- Covers the screws in the hubs of a robot arm, against rain and chaff. It must come off and go on again by hand, for service.
- Well: 37 mm bore. Datum: its rim, z = 0, with z outward.
- A groove in the bore, 38.2 mm across, from z = -4 to -7.
- The shallower of the two wells has its floor at z = -7. There, a screw head in the middle reaches z = -4.1, and four more stand within 16.5 mm of the axis, low on the floor.
- The two hubs' flat rims are 42 and 43 mm across.
- No load but handling and the odd twig.
- 100 a year.

Nothing loads this cap, so it may be thin and hold itself by a snap. It is printed in PA12, which is tough enough to be bent again and again and needs no tool.

The disc is 42 mm across, flush with the narrower rim, with a rounded edge on which twigs slide off. Its top is 1.6 mm thick.

The skirt has 0.15 mm of play in the bore and a 1 mm wall. Eight slits, 1.2 mm wide, free four tongues in it, each 6 mm wide, that spring inward. Only they carry the bead, 37.8 mm across, that catches in the groove: it has to give 0.4 mm at each side on its way through the bore, and then has 0.2 mm of play at each side and 0.26 mm along the axis. Its upper edge slopes at 30° to the axis, from the skirt at z = -4; a square edge would lock in the groove. The tongues are narrow because four that took up the whole skirt would be too stiff: each would be 27 mm wide, 1 mm thick and 4.95 mm long to the bead's crest, and even as a flat strip would take 3 x 1700 MPa x 2.25 mm^4 / (4.95 mm)^3 x 0.4 mm = 38 N to bend, so all four would take over 150 N. A tongue 6 mm wide, and just as long, takes 3 x 1700 MPa x 0.5 mm^4 / (4.95 mm)^3 x 0.4 mm = 8.4 N, and all four take 34 N; on the slope, with friction of 0.3, that makes a pull of about 36 N. As a disc flush with the rim gives the fingers no hold, the edge of its underside has a nail notch, 12 mm wide, 1.5 mm deep in the middle and 1 mm high. It ends 1 mm outside the bore, so the well stays covered. A nail there levers the cap up about the far edge, with half the pull, 18 N. Taking the cap off by hand is to be tested. Below the bead the skirt tapers, so the cap finds its way in.

It ends at z = -6.8, just above the shallow well's floor, and passes outside all the screw heads.

The part in CadQuery (millimetres):

```python
"""Hub cap."""

import cadquery as cq

WALL = 1.6
HUB_BORE = 37
CAP_GROOVE = 4
ELBOW_HUB_D = 42
TONGUE, SLIT = 6, 1.2  # widths


def slits(body, z0, z1):
    """Frees four springy tongues in a cap's skirt, each between two slits."""
    y = (TONGUE + SLIT) / 2
    pair = cq.Workplane("XY", origin=(0, 0, z0)).pushPoints([(0, -y), (0, y)]).rect(60, SLIT).extrude(z1 - z0)
    for angle in (0, 90):
        body = body.cut(pair.rotate((0, 0, 0), (0, 0, 1), angle))
    return body


r, skirt = ELBOW_HUB_D / 2, HUB_BORE / 2 - 0.15
cap = (
    cq.Workplane("XZ")
    .moveTo(0, 3)
    .lineTo(r - 2.5, 3)
    .tangentArcPoint((r, 0.5), relative=False)
    .lineTo(r, 0)
    .lineTo(skirt, 0)
    .lineTo(skirt, -CAP_GROOVE)
    .lineTo(skirt + 0.55, -CAP_GROOVE - 0.95)
    .lineTo(skirt + 0.55, -CAP_GROOVE - 1.25)
    .lineTo(skirt - 0.2, -CAP_GROOVE - 2.8)
    .lineTo(skirt - 1, -CAP_GROOVE - 2.8)
    .lineTo(skirt - 1, 3 - WALL)
    .lineTo(0, 3 - WALL)
    .close()
    .revolve(360, (0, 0), (0, 1))
)

# leaves the bead on the tongues only
bead = cq.Workplane("XY", origin=(0, 0, -CAP_GROOVE - 3)).circle(skirt + 1).circle(skirt).extrude(3)
for size in ((60, TONGUE + SLIT), (TONGUE + SLIT, 60)):
    bead = bead.cut(cq.Workplane("XY", origin=(0, 0, -10)).rect(*size).extrude(10))
cap = cap.cut(bead)

cap = slits(cap, -10, 0)

# nail notch, over a tongue
cap = cap.cut(cq.Workplane("XY").box(2.5, 12, 1, centered=(False, True, False)).translate((r - 1.5, 0, 0)))

result = cap
```
